On each side of our delivery robot, one driven wheel and one front castor share a see-saw, so that both stay on uneven floors. Design the beam. The datum is the middle of the pivot; x points outward, y forward.

The pivot block sits on top, with four M5 screws on 20 (x) by 30 (y) mm. It turns between two posts whose faces are 39 mm apart. Underneath, the castor's 50 mm square plate is centred at (-35, 100), with M5 holes on a 38 mm square. The wheel's shaft clamp, 30 x 50 mm, is centred underneath at (11, -58), with M5 holes on 14 by 34. The tyre's inner face is at x = 46. Between clamp and tyre the brake's release lever rises from the shaft, with its inner face at x = 32.5. Two rubber bumpers, 15 mm across, stop the swing from below at (0, 41) and (11, -105).

The castor can see 400 N with its wheel turned 20 mm further forward. The right-hand assembly mirrors the left. 4,000 a year, indoors.

Everything bolts to one of two parallel faces, so a flat bar is enough: 8 mm S235, laser-cut, tapped and zinc-plated. Tapping all twelve M5 holes right through lets the same piece, turned over, serve the mirrored side.

The waist is 35 mm wide, which leaves 2 mm to each post. The nose widens to 52 mm to back the castor's plate, and the tail runs on to 118 mm behind the pivot so that it covers the rear bumper. Its outer edge at x = 30 keeps 2.5 mm from the brake's lever, which swings with the beam, and 16 mm from the tyre.

Thickness follows from the front pair of pivot screws. There, 400 N at 105 mm gives 42 N m, on 35 mm less two 5 mm holes. At 8 mm that is 157 MPa, counting no help from the block. At 6 mm it would be 280 MPa, and the steel yields at 235.

CAD program (FreeCAD, mm):

```python
"""Rocker. Lies about its pivot, with the castor under its nose and the hub's clamp under its tail. Turned over, it serves the right side.

Here x points outward but y backward, against the brief's y, and z = 0 is the underside, 18 below the middle of the pivot.
"""

import FreeCAD as App
import Part
from FreeCAD import Vector


def both(x, *rest):
    """A place and its mirror image across the middle."""
    return [(x, *rest), (-x, *rest)]


def grid(centre, dx, dy):
    """The four corners of a hole pattern."""
    return [(centre[0] + i * dx / 2, centre[1] + j * dy / 2) for i in (-1, 1) for j in (-1, 1)]


CASTOR_SIDE = 50
CASTOR_PITCH = 38
FRONT_CASTORS = both(85, -158)
ROCKER_T = 8
ROCKER_WAIST, ROCKER_TAIL_XS, ROCKER_TAIL_END = 35, (112, 150), 60
PIVOT_X = 120
PIVOT_Y = -58
PIVOT_BLOCK, PIVOT_PITCH = (36.5, 45, 20), (20, 30)  # with its bushes it has 0.5 of end play between the posts
CLAMP_WIDTH = 50
CLAMP_X, CLAMP_PITCH = 131, (14, 34)

CASTOR_SCREWS = grid(FRONT_CASTORS[0], CASTOR_PITCH, CASTOR_PITCH)
CLAMP_SCREWS = grid((CLAMP_X, 0), *CLAMP_PITCH)
PIVOT_SCREWS = grid((PIVOT_X, PIVOT_Y), *PIVOT_PITCH)

(x, y), half = FRONT_CASTORS[0], CASTOR_SIDE / 2 + 1
inner, outer, tail = PIVOT_X - ROCKER_WAIST / 2, PIVOT_X + ROCKER_WAIST / 2, -CLAMP_WIDTH / 2 - 3
neck = PIVOT_Y - PIVOT_BLOCK[1] / 2 - 12
plan = [(x - half, y - half), (x + half, y - half), (x + half, y + 10), (outer, neck), (outer, tail - 12), (ROCKER_TAIL_XS[1], tail),
        *[(edge, ROCKER_TAIL_END) for edge in ROCKER_TAIL_XS[::-1]], (ROCKER_TAIL_XS[0], tail + 12), (inner, tail), (inner, neck),
        (x - half, y + half)]
outline = Part.makePolygon([Vector(*point, 0) for point in plan + plan[:1]])
rocker = Part.Face(outline).extrude(Vector(0, 0, ROCKER_T))
rocker = rocker.makeFillet(6, [e for e in rocker.Edges if e.BoundBox.ZLength > ROCKER_T / 2])
rocker = rocker.cut([Part.makeCylinder(5 / 2, ROCKER_T, Vector(*place, 0)) for place in CASTOR_SCREWS + PIVOT_SCREWS + CLAMP_SCREWS])

result = rocker.translated(Vector(-PIVOT_X, -PIVOT_Y, 0))
Part.show(result)
```
